- Covers the lift servo at the top of a small robot car, and leaves the way free for a pen ahead of it.
- Datum: the table under the wheel axle; y rearward, z up.
- It sits between two walls, 60 mm apart inside and 3 thick. Each has one slot, 12.3 x 3.3, centred at (-0.8, 96.5) and rising 23° to the rear.
- The pen is 10 mm across. Its axis starts at the datum and leans 12° forward.
- The back wall's inner top edge is at (17.3, 101.5).
- The servo's top is at z = 85.6.
- Worst load: the car picked up by this plate, 3.1 N.
- 2,000 a year, for indoor use.

The slots settle the place and slope, so what remains is the length. The plate starts 11 mm ahead of the slot's middle, which keeps 3.2 mm between its front edge and the pen. At 30 mm long it ends just above the back wall's inner edge, with about 1 mm between them, and closes that corner.

It is 3 mm acrylic, laser-cut, with no holes. The body is 59.7 mm wide for a 60 mm gap. One 12 mm tab a side is enough: 3.1 N over two tabs of 12 x 3 mm is 0.04 MPa in shear. The tabs have 0.3 mm of play and 0.4 mm chamfers, so they enter without being forced as long as the sheet is no thicker than 3.2 mm. Ordinary 3 mm cast sheet can be 3.7 mm, too thick for the 3.3 mm slots, so it is bought to 3 ± 0.2 mm and gauged by batch.

The part in build123d (millimetres):

```python
"""Roof plate, drawn flat. The origin is the middle of its front edge, on the underside; y runs up the slope to the rear."""

from build123d import *

T = 3
PLAY = 0.3  # of a tab in its slot and a plate between its cheeks
LEAD_IN = 0.4  # chamfer of tabs
INSIDE = 60  # between the side plates
ROOF_LONG = 30
ROOF_TABS, ROOF_TAB = (11,), 12


def cross_plate(wide, start, end, tabs, length):
    """A plate between two cheeks, with its tabs."""
    with BuildSketch(mode=Mode.PRIVATE) as shape:
        with Locations(*[(0, tab) for tab in tabs]):
            Rectangle(wide + 2 * T, length)
        chamfer(shape.vertices(), LEAD_IN)
        with Locations((0, (start + end) / 2)):
            Rectangle(wide - PLAY, end - start)
    return shape.sketch_local


with BuildPart() as plate:
    extrude(cross_plate(INSIDE, 0, ROOF_LONG, ROOF_TABS, ROOF_TAB), amount=T)

result = plate.part
```
